We need the round tower that sits on the deck of a floor-cleaning robot. A finger on its top works a touch key, and lamps inside must show from every side. Heights are above the floor, and angles run about the tower's axis.

It stands in a recess 74 mm across with its floor at 68. Two slots in that floor, at 20 and 200 degrees, are 10 mm wide and run from radius 32.3 to 37; they must set its angle. Three 2.6 mm self-tapping screws come up at radius 26, at 23, 143 and 263 degrees, and reach height 74.

Inside are a 44 mm board with its top at 75.6 and lamps at radius 18, a 10 mm electrode spring on the axis that must press on the roof, and a clear ring 1.6 mm thick and 64.6 mm across at its foot. The robot passes under furniture at 95. Indoor use; 100,000 a year.

The tower is a moulded ABS cap, 69 mm across and 82.5 mm high above the floor, with 2 mm walls. That leaves a 2.5 mm gap all round in the recess. The roof is also 2 mm, thin enough for the key to sense a finger, and a shallow ring under it centres the electrode spring.

Light leaves through three slots, 3 mm high and about 97 degrees long with their round ends, centred at height 75. Three slides form them. The webs between the slots stand at 23, 143 and 263 degrees, exactly where the screws come up, so the screw bosses stand behind solid wall and shade no slot. Each screw bites 6 mm.

Two keys, 9.6 mm wide and 2.5 mm deep, drop into the recess slots with 0.2 mm of play on each side and line up the screw holes. They also fit half a turn out, but then the screws find no bosses, so the mistake shows at once. The top edge has a blended 1.5 mm chamfer.

The model, in FreeCAD:

```python
"""Turret."""

from math import cos, radians, sin, tan
import FreeCAD as App
import Part
from FreeCAD import Vector


def lean(height, draft=1):
    """How far a face with that draft falls back over its height."""
    return abs(height) * tan(radians(draft))


def polar(radius, angle, centre=(0, 0)):
    return (centre[0] + radius * cos(radians(angle)), centre[1] + radius * sin(radians(angle)))


WALL, THIN, RIB, BLEND = 2, 1.6, 1.2, 0.6
PIN_DRAFT = 0.6
PLAY = 0.2
PILOT_D = 2.1
BOSS_D = 5.5
DECK_Z = 70
PLATE_Z = DECK_Z - WALL
EDGE_BLEND = 0.8
TURRET_R = 34.5
TURRET_Z = 82.5
TURRET_CHAMFER = 1.5
KEY_ANGLES, KEY_W = (20, 200), 10
SLOT_ANGLES, SLOT_ARC, SLOT_H, SLOT_Z = (83, 203, 323), 92, 3, 75
TURRET_SCREWS = [polar(26, a + 60) for a in SLOT_ANGLES]
ELECTRODE_D = 10
ORIGIN, UP = Vector(0, 0, 0), Vector(0, 0, 1)


def post(spots, root, tip, d, draft=PIN_DRAFT):
    """Round bosses, or holes to cut, that measure d at the tip and widen toward the root."""
    height, wide = abs(tip - root), d / 2 + lean(tip - root, draft)
    return [Part.makeCone(wide, d / 2, height, Vector(x, y, root), Vector(0, 0, tip - root))
            for x, y in spots]


def pilot(spots, mouth, floor):
    """Pilot holes for self-tapping screws, with a lead-in."""
    holes = post(spots, mouth, floor, PILOT_D - 2 * lean(floor - mouth, PIN_DRAFT))
    return holes + post(spots, mouth, mouth + (0.4 if floor > mouth else -0.4), PILOT_D - 0.2, 45)


def turned(profile, blends=(), blend=BLEND):
    """Revolves a profile of (radius, z) points about the Z axis, and rounds the points named in blends."""
    points = [Vector(r, 0, z) for r, z in profile]
    edges, last = [], points[0]
    for i in range(1, len(points)):
        point = points[i]
        if profile[i] in blends:
            back = (points[i - 1] - point).normalize()
            ahead = (points[(i + 1) % len(points)] - point).normalize()
            half = back.getAngle(ahead) / 2
            inward = (back + ahead).normalize()
            start = point + back * (blend / tan(half))
            middle = point + inward * (blend / sin(half) - blend)
            end = point + ahead * (blend / tan(half))
            edges += [Part.makeLine(last, start), Part.Arc(start, middle, end).toShape()]
            last = end
        else:
            edges.append(Part.makeLine(last, point))
            last = point
    edges.append(Part.makeLine(last, points[0]))
    return Part.Face(Part.Wire(edges)).revolve(ORIGIN, UP, 360)


def turret_room():
    roof = TURRET_Z - WALL
    corner = (TURRET_R - WALL - lean(roof - PLATE_Z), roof)
    return turned([(0, PLATE_Z), (TURRET_R - WALL, PLATE_Z), corner, (0, roof)], blends=[corner])


def light_slot(angle):
    """A slot with round ends that runs round the turret's wall."""
    inner, outer = TURRET_R - 2 * WALL, TURRET_R + 2 * WALL
    low, high = SLOT_Z - SLOT_H / 2, SLOT_Z + SLOT_H / 2
    section = Part.makePolygon([Vector(inner, 0, low), Vector(outer, 0, low),
                                Vector(outer, 0, high), Vector(inner, 0, high),
                                Vector(inner, 0, low)])
    slot = Part.Face(section).revolve(ORIGIN, UP, SLOT_ARC)
    slot.rotate(ORIGIN, UP, angle - SLOT_ARC / 2)
    ends = []
    for side in (-1, 1):
        bottom, top = Vector(inner, 0, low), Vector(inner, 0, high)
        arc = Part.Arc(bottom, Vector(inner, side * SLOT_H / 2, SLOT_Z), top).toShape()
        half_round = Part.Face(Part.Wire([arc, Part.makeLine(top, bottom)]))
        end = half_round.extrude(Vector(outer - inner, 0, 0))
        end.rotate(ORIGIN, UP, angle + side * SLOT_ARC / 2)
        ends.append(end)
    return slot.fuse(ends)


shoulder = TURRET_R - lean(TURRET_Z - TURRET_CHAMFER - PLATE_Z)
edge = [(shoulder, TURRET_Z - TURRET_CHAMFER), (shoulder - TURRET_CHAMFER, TURRET_Z)]
turret = turned([(0, PLATE_Z), (TURRET_R, PLATE_Z), *edge, (0, TURRET_Z)], blends=edge, blend=EDGE_BLEND)
turret = turret.cut(turret_room())
for angle in SLOT_ANGLES:
    turret = turret.cut(light_slot(angle))

# A seat for the touch spring, two keys and three bosses
turret = turret.fuse(post([(0, 0)], TURRET_Z - WALL, TURRET_Z - WALL - THIN, ELECTRODE_D + 2 * RIB + PLAY))
turret = turret.cut(post([(0, 0)], TURRET_Z - WALL - THIN, TURRET_Z - WALL, ELECTRODE_D + PLAY, 5))

key_h = 2.5
key_base = Vector(0, 0, PLATE_Z - key_h)
ring = Part.makeCylinder(TURRET_R, key_h, key_base).cut(Part.makeCylinder(TURRET_R - WALL, key_h, key_base))
key_w = KEY_W - 2 * PLAY
bar = Part.makeBox(3 * TURRET_R, key_w, key_h, key_base - Vector(1.5 * TURRET_R, key_w / 2, 0))
bar.rotate(ORIGIN, UP, KEY_ANGLES[0])
turret = turret.fuse(ring.common(bar))

turret = turret.fuse(post(TURRET_SCREWS, TURRET_Z - WALL, PLATE_Z, BOSS_D)).removeSplitter()
turret = turret.cut(pilot(TURRET_SCREWS, PLATE_Z, TURRET_Z - WALL))

result = turret.removeSplitter()
Part.show(result)
```
